Three posts carry the copper busbars of a battery-powered drone above its aluminium floor, and must keep the two apart electrically at up to 76 V.

The floor is 2.5 mm thick with 5.5 mm holes, and an M5 x 14 screw comes up through each. The underside of the lower busbar is 110.5 mm above the floor. There an M5 stud reaches 11.5 mm down into the post, and also holds a second busbar higher up. Busbars, fuses and lugs weigh about 1 kg on all three posts together. Stiff cables pull on them sideways, and a hard landing gives a little over 3 g. The space is closed, but warm and shaken by the rotors. 150 a year.

A metal post with insulating bushes would do, but a bush can crack or be forgotten. If the whole post insulates, there is nothing to get wrong. I choose phenolic laminate rod, which is stiff, takes a thread and doesn't soften when a busbar runs warm.

The load is small, so the side pull of the cables settles the diameter. At 16 mm there is still 5.5 mm of wall round an M5 thread.

Both ends are tapped 15 mm deep, so screw and stud, which each enter by 11.5 mm, never reach the bottom. Between the two drilled holes 77 mm of solid laminate remains, far more than 76 V needs.

The length is 110.5 mm. The rod is bought to diameter, faced at both ends and tapped, so all three posts stand square and hold the busbar level.

The part in build123d (millimetres):

```python
"""Long insulator."""

import math
from build123d import *

Z_LOW = 680
PITCH = {3: 0.5, 4: 0.7, 5: 0.8, 6: 1, 8: 1.25}
CLAMP_H = 30
DECK_T = 2.5
Z_FLOOR = Z_LOW + CLAMP_H
BUS_Z = (823, 914)
INSULATOR_D = 16
INSULATOR_THREAD = 15
ON = (Align.CENTER, Align.CENTER, Align.MIN)
UNDER = (Align.CENTER, Align.CENTER, Align.MAX)


def level(z):
    return Plane.XY.offset(z)


def studs(plane, spots, d, height, mode=Mode.ADD):
    """Cylinders that stand on the plane, or hang from it if the height is negative."""
    with Locations(*[plane.location * Pos(*p) for p in spots]):
        Cylinder(d / 2, abs(height), align=ON if height > 0 else UNDER, mode=mode)


def holes(plane, spots, d, depth):
    studs(plane, spots, d, depth, Mode.SUBTRACT)


def tapped(plane, spots, size, depth):
    """Blind threads, drilled two pitches deeper."""
    holes(plane, spots, size, depth)
    holes(plane, spots, size - PITCH[size], depth + math.copysign(2 * PITCH[size], depth))


ORIGIN = [(0, 0)]
d = INSULATOR_D
length = BUS_Z[0] - Z_FLOOR - DECK_T
thread = 5
depth = INSULATOR_THREAD

with BuildPart() as p:
    Cylinder(d / 2, length, align=ON)
    tapped(Plane.XY, ORIGIN, thread, depth)
    tapped(level(length), ORIGIN, thread, -depth)

result = p.part
```
